The base of a stacked home battery needs an upper deck, which holds a floating connector socket and the four pins on which the next unit stands.

- Datum: centre of the footprint on the floor; z up.
- It is lowered into a finished wall, 537.6 x 347.6 mm inside, corner radius 6.8, top edge at z 39.5.
- It rests on four posts, 16 across, tops at z 30.8, at x ±240, y ±161. M6 pins with hexagons 13 across flats screw into them from above.
- Load: 127 kg on four pins, 127 x 9.81 / 4 = 311 N each on average.
- Socket at x 234, y 0: its nose, 22 x 96, comes up through the deck. It hangs on two screws with 5 mm shoulders at y ±60 and must float 1 mm each way.
- A foam ring, 46 x 152 outside, needs a flat land round the socket.
- M8 floor anchors at x ±170, y ±120 are tightened from above.
- Damp air, -10 to 55 °C.
- 20,000 a year.

This is a shallow tray, drawn from 1.2 mm DC01. Its rim, turned up to a height of 8.5 mm all round, stiffens the thin floor between posts that stand 480 x 322 mm apart. At 20,000 a year the drawing tool pays.

Outside it measures 536.8 x 346.8, which leaves 0.4 mm to the wall on every side. It therefore drops in after the case has been welded and coated, and it has a powder coat of its own.

The pins pass through 6.6 mm holes and clamp the floor onto the posts. The 311 N crosses the sheet as plain pressure: 311 / (146 - 34) mm² = 2.8 MPa under the hexagon. The deck does not bend under the stack.

The window is 24 x 98 round a nose of 22 x 96, and the screw holes are 7 round shoulders of 5. Both give the socket its 1 mm each way. Four 26 mm holes let a socket spanner down to the anchors.

CAD program (FreeCAD, mm):

```python
"""Base deck. z = 0 is the underside of its floor, which lies on the posts at z 30.8 of the brief."""

import FreeCAD as App
import Part
from FreeCAD import Vector


def corners(u, v, centre=(0, 0)):
    return [(centre[0] + a * u, centre[1] + b * v) for a in (-1, 1) for b in (-1, 1)]


def spaced(count, pitch):
    return [(k - (count - 1) / 2) * pitch for k in range(count)]


def shifted(points, u, v):
    return [(a + u, b + v) for a, b in points]


WIDTH, DEPTH, CORNER_R = 540, 350, 8
CLEAR = {3: 3.4, 4: 4.5, 5: 5.5, 6: 6.6}
SHEET = 1.2
PAN_R = 2.4
EDGE_Y = 161  # line of the pins
PINS = corners(240, EDGE_Y)
DECK_PLAY = 0.4
BASE_DECK_DEPTH = 8.5
ANCHORS = corners(170, 120)
ANCHOR_ACCESS = 26
STACK_X = 234
STACK_WINDOW = (24, 98, 7)  # lets the socket float 1 each way
STACK_SCREWS = [(0, y) for y in spaced(2, 120)]
FLOAT_HOLE = 7


def grown(size, by):
    """A rounded rectangle's width, height and radius, larger by so much all round."""
    return size[0] + 2 * by, size[1] + 2 * by, max(size[2] + by, 0.5)


def plate(w, h, r, thickness):
    """A plate with rounded corners, centred on the origin and standing on z = 0."""
    box = Part.makeBox(w, h, thickness, Vector(-w / 2, -h / 2, 0))
    upright = [e for e in box.Edges if abs(e.CenterOfMass.z - thickness / 2) < 1e-4]
    return box.makeFillet(r, upright)


def round_bottom(shape, r):
    return shape.makeFillet(r, [e for e in shape.Edges if abs(e.CenterOfMass.z) < 1e-4])


def drawn_pan(depth, play=0):
    """A tray, open upward, that fits inside the wall with this play on every side."""
    size = (WIDTH, DEPTH, CORNER_R)
    outside = round_bottom(plate(*grown(size, -SHEET - play), depth), PAN_R + SHEET)
    inside = round_bottom(plate(*grown(size, -2 * SHEET - play), depth - SHEET), PAN_R)
    return outside.cut(inside.translated(Vector(0, 0, SHEET)))


deck = drawn_pan(BASE_DECK_DEPTH, DECK_PLAY)
cutters = [plate(*STACK_WINDOW, SHEET).translated(Vector(STACK_X, 0, 0))]
for d, at in ((FLOAT_HOLE, shifted(STACK_SCREWS, STACK_X, 0)), (CLEAR[6], PINS), (ANCHOR_ACCESS, ANCHORS)):
    cutters += [Part.makeCylinder(d / 2, SHEET, Vector(x, y, 0)) for x, y in at]

result = deck.cut(cutters)
Part.show(result)
```
